Six hundred a year are needed of the piece that joins the two plates of a robot's suspension arm and turns on the arm's pivot pin. From the middle of the arm, the plates lie at 27 to 33 mm on each side and have 25 mm bores. Two polymer bushes for the 16 mm pin, 18 mm outside, go in from the ends; each is 11 mm long behind a flange 24 mm across and 1 mm thick. Fixed side plates stand at 34 mm. The pivot carries up to 1.5 kN when the wheels hit their stop, and 90 N m tilts the arm sideways if one wheel alone takes the blow. Mud and water get in, and the two plates must stay square to the pin.

The piece has to space the plates, hold them square and house the bushes, and all of that is round. It is turned from 6061-T6 bar and anodised.

The middle is 28 mm across and 54 mm long, so each plate seats against a 1.5 mm shoulder. The ends are spigots of 25.04 mm, pressed into the 25 mm bores with 0.04 mm of grip, so no screws are needed there.

The 18 mm bore runs straight through and takes both bushes. The tilt adds 90 / 0.055 = 1.6 kN to half of the 1.5, so one bush bears at most 2,400 / (16 x 11) = 14 MPa. The wall outside them is 3.5 mm at the spigots.

Each end stops 32.8 mm from the middle. With the bush's flange on it, that leaves 0.2 mm to the side plate, so the arm swings freely but can't wander. Half-millimetre chamfers lead plates and bushes in.

The part in CadQuery (millimetres):

```python
"""Arm hub."""

import cadquery as cq

LEAD = 0.5  # lead-in chamfer
FRAME_IN = 34
ARM_IN = 27
BUSH_D = 18
ARM_HUB_D = 28
ARM_BORE = 25
BUSH_FLANGE = 1
END_PLAY = 0.2
ARM_HUB_END = FRAME_IN - BUSH_FLANGE - END_PLAY


def make_arm_hub():  # its spigots are 0.04 tight in the arms
    spigot = ARM_BORE / 2 + 0.02
    return (
        cq.Workplane("XY")
        .cylinder(2 * ARM_IN, ARM_HUB_D / 2)
        .union(cq.Workplane("XY").cylinder(2 * ARM_HUB_END, spigot))
        .faces(">Z")
        .workplane()
        .hole(BUSH_D)
        .faces("<Z or >Z")
        .edges()
        .chamfer(LEAD)
    )


result = make_arm_hub()
```
